- Job: finishes the top edge of a case's back wall, locates the lid and carries its hinges.
- Datum: the wall's outer face, its top edge and its middle. The wall is 9 mm thick and 397 mm long.
- Lid: up to 3 kg. Its tongue is 3 mm thick, centred 2.5 mm inside the datum face, and reaches down to 2 mm above the wall's top. It runs on round the corners into matching side pieces.
- Two hinges lie flat on the outside, each on two 4 mm rivets: 92 and 116 mm each side of the middle, 12 mm down. Their pins lie 4 mm outside the datum face and 6 mm above the wall's top.
- Corner braces, outside: a 4 mm rivet at 165 mm and an M4 screw at 175 mm each side, also 12 mm down.
- Control panel: lies on the wall's top, from 7 mm inside the datum face.
- Lower brace rivets, 31 mm down, belong to other parts: the case's upright corner angles, whose tops are 21 mm down under both ends. Go no lower than that.
- Rivets must bond it to earth.
- Quantity: 400 a year.

The section is the same all along, so this is an aluminium 6063-T6 extrusion, sawn to length. A leg 1.5 mm thick hangs 21 mm down the wall's face and gives hinges and braces a flat seat. With the rivets 12 mm down, about 7 mm of metal is left below their holes.

On the wall's top, a 1.5 mm web carries two lips that rise to 6 mm, the outer 2 mm thick and the inner 1.3 mm. The groove between them is 4.7 mm wide, which leaves a 3 mm tongue half a millimetre outside and 1.2 mm inside. The inner lip ends 6.5 mm inside the wall's face and clears the panel by 0.5 mm. The lips' top edges are rounded 0.6 mm to lead the tongue in.

The inner lip is the thinner so that the lid can swing open: the lower inner edge of a square tongue passes 8.9 mm from the hinge pins. The groove face of a 2 mm lip would be only 8.5 mm from them, and the lid would bind on it by 0.4 mm. At 1.3 mm that face is 9.2 mm from the pins, and the tongue clears it by nearly 0.3 mm. The outer lips hold the closed lid to half a millimetre.

The designer of the rest of the rim is asked for the same 1.3 mm inner lip. A 2 mm lip on the side pieces would stand 0.7 mm into this groove at the mitres, and the tongue would catch there.

Both ends are mitred at 45 degrees, so the groove runs on round the corner. Holes are drilled after anodising, which leaves them bare for the rivets to bond.

The part in OpenSCAD (millimetres):

```openscad
/*
Back rim.

X runs along it from the middle, Y inward from the rim's own outer face, which is 1.5 outside the wall's, and Z up from the wall's top.
*/

$fn = 96;
eps = 0.01;

CLEAR_4 = 4.5;  // clearance hole
CASE_W = 400;
PANEL_Z = 345;  // floor to the panel's face
PLY = 9;
EDGE = 30;  // edge angles
EDGE_T = 1.5;
PANEL_T = 3;
WALL_TOP = PANEL_Z - PANEL_T;
INSIDE = EDGE_T + PLY;
RIM_W = 8;
RIM_LIP = 2;
RIM_R = 0.6;
INNER_LIP = 1.3;  // thinner, to clear the lid's tongue as it swings open
RIM_H = 6;  // above and below the wall's top
RIM_LEG = 21;
RIVET_HOLE = 4.1;
RIVET_END = 35;  // from the outer corner
RIM_ROW = WALL_TOP - 12;
BLOCK_SCREW = 14.5;
HINGE_X = 104;
HINGE_PITCH = 24;

length = CASE_W;

function both_ends(length, inset) = [for (s = [-1, 1]) s * (length / 2 - inset)];

HINGE_RIVETS = [for (x = [-HINGE_X, HINGE_X], s = [-1, 1]) x + s * HINGE_PITCH / 2];

// quarter circle at the top of a lip, centred on y, from angle a
function lip_corner(y, a) = [
    for (i = [0 : $fn / 4])
        let (t = a + i * 360 / $fn)
        [y + RIM_R * cos(t), RIM_H - RIM_R + RIM_R * sin(t)]
];

RIM_SECTION = concat(
    [[0, -RIM_LEG], [EDGE_T, -RIM_LEG], [EDGE_T, 0], [RIM_W, 0]],
    lip_corner(RIM_W - RIM_R, 0),
    lip_corner(RIM_W - INNER_LIP + RIM_R, 90),
    [[RIM_W - INNER_LIP, EDGE_T], [RIM_LIP, EDGE_T]],
    lip_corner(RIM_LIP - RIM_R, 0),
    lip_corner(RIM_R, 90)
);

module mitres(length) {
    linear_extrude(2 * EDGE, center = true)
        polygon([
            [-length / 2 - eps, -eps],
            [length / 2 + eps, -eps],
            [length / 2 - EDGE, EDGE],
            [EDGE - length / 2, EDGE]
        ]);
}

module holes(d, xs) {
    for (x = xs)
        translate([x, 0, RIM_ROW - WALL_TOP])
            rotate([90, 0, 0])
                cylinder(d = d, h = 2 * RIM_W, center = true);
}

difference() {
    intersection() {
        rotate([90, 0, 90])
            linear_extrude(length + 4 * eps, center = true)
                polygon(RIM_SECTION);
        mitres(length);
    }
    holes(RIVET_HOLE, concat(both_ends(length, RIVET_END), HINGE_RIVETS));
    holes(CLEAR_4, both_ends(length, INSIDE + BLOCK_SCREW));
}
```
